Cross-piece for an overhead ladder runway, five to each rack, so 10,000 a year.

It is welded between two steel rails whose inner faces are 285 mm apart. The rails are 38 mm high and the rung sits at their mid-height. Data cables lie across its top, so it must not press a sharp edge into them. An installer may hang 15 kg from the middle of any one.

A curved cable guide of 2 mm sheet can be fixed on top of any rung with two 4 mm blind rivets, 200 mm apart and centred. Each rivet needs about 4 mm of free depth below the metal it grips, and there is no access from underneath once cables are in. The runway hangs overhead, so keep the rungs light.

Blind rivets need a hollow behind the top face, and light weight points the same way. I use rectangular steel tube, 25 x 13 mm with a 1.5 mm wall, laid flat. It weighs 0.23 kg; a solid bar of that size would weigh 0.73 kg.

With 15 kg in the middle the bending is 147 x 285/4 = 10.5 N m. The section modulus is about 400 mm³, so the stress is 26 MPa, small for S235. The 10 mm inside height leaves ample room for the rivet tails.

Cables rest on a top 25 mm wide with 2.5 mm corner radii. The length is the full 285 mm, so the ends butt on the rails for fillet welds.

Two 4.3 mm holes, 200 mm apart, go through the top wall only. Every rung has them, so the guide can go on any rung without drilling overhead. The tube is sawn, drilled in a jig, and powder-coated once the runway is welded.

The model, in CadQuery:

```python
"""Rung."""

import cadquery as cq

RIVET_HOLE = 4.3
RAIL_W = 10
RAIL_Y = 147.5
TUBE_T = 1.5
TUBE_R = 2.5
RUNG_W, RUNG_H, RUNG_L = 25, 13, 2 * RAIL_Y - RAIL_W
DROP_RIVET_PITCH = 200

bore = (
    cq.Workplane("XY")
    .box(RUNG_W - 2 * TUBE_T, RUNG_L, RUNG_H - 2 * TUBE_T)
    .edges("|Y")
    .fillet(TUBE_R - TUBE_T)
)

rung = (
    cq.Workplane("XY")
    .box(RUNG_W, RUNG_L, RUNG_H)
    .edges("|Y")
    .fillet(TUBE_R)
    .cut(bore)
    .faces(">Z")
    .workplane(origin=(0, 0, 0))
    .rarray(1, DROP_RIVET_PITCH, 1, 2)
    .hole(RIVET_HOLE, RUNG_H / 2)
)

result = rung
```
